Three carbon spring blades of a prosthetic foot are bolted together at the forefoot. This nut sits under the lowest one and takes the bolt. Heights are from the nut's seat in that blade.

- Seat: a recess 19.3 round, 17.3 across two flats, 2.3 deep.
- The blade's underside is 1.7 above the floor on the bolt's axis and falls 4° toward the toes. The nut must not touch the floor.
- The holes above are 9.7 in diameter, widened to 10.5 at the seat, through 20.2 of blades.
- An M6 x 20 bolt comes from above, its head bearing at height 22.7. It is tightened to 7 kN with no tool on the nut.
- The nut should also stop the blades from sliding on each other.
- It stays wet, against carbon.
- 3,000 a year.

Wet carbon attacks many metals; titanium grade 5 stands it. The nut is turned from bar, and its two flats are then milled.

The flange is 19 across and 17 over its flats, so the recess holds it while the bolt turns. It presses the laminate with 7,000 / 185 = 38 MPa. It is 3 thick and coned to 14.5 underneath, which leaves 0.5 to the floor at its front edge.

A 9.5 sleeve passes through all three blades and catches them if friction fails. It is 19.7 long, 0.5 short of the stack, so the bolt squeezes the blades and not the sleeve. Beside the thread its wall sees at most 7,000 / 42.6 = 164 MPa.

The top 5 mm of the bore is free of thread. The bolt can then stretch over 8 mm, and still has 12 mm of thread engaged.

The part in CadQuery (millimetres):

```python
"""Sleeve nut. The sleeve passes through all three blades and backs up their friction."""

import cadquery as cq

SOLE_T, MID_T, TOP_T = 8, 7.5, 7
SLEEVE_HOLE = 9.7
LEAD = 0.4  # lead-in of bores and shaft ends
BOLT_D = 6
NUT_D, NUT_T, NUT_FLATS, NUT_SOLE_D = 19, 3, 17, 14.5
NUT_SINK = 2.3
NUT_L, NUT_PLAY = SOLE_T + MID_T + TOP_T - NUT_SINK - 0.5, 0.2  # the nut's sleeve
NUT_BORE, NUT_BORE_L = 6.5, 5  # free of thread, so that the bolt can stretch
FAR = 100  # a cut that goes right through


r, thread, free = (SLEEVE_HOLE - NUT_PLAY) / 2, BOLT_D / 2, NUT_L - NUT_BORE_L
nut = (
    cq.Workplane("XZ")
    .polyline([
        (thread, -NUT_T), (NUT_SOLE_D / 2, -NUT_T), (NUT_D / 2, -NUT_SINK), (NUT_D / 2, 0),
        (r, 0), (r, NUT_L - LEAD), (r - LEAD, NUT_L),
        (NUT_BORE / 2, NUT_L), (NUT_BORE / 2, free), (thread, free - 0.1),
    ])
    .close()
    .revolve(360, (0, 0, 0), (0, 1, 0))
    .intersect(cq.Workplane("XY").box(FAR, NUT_FLATS, FAR))
)

result = nut
```
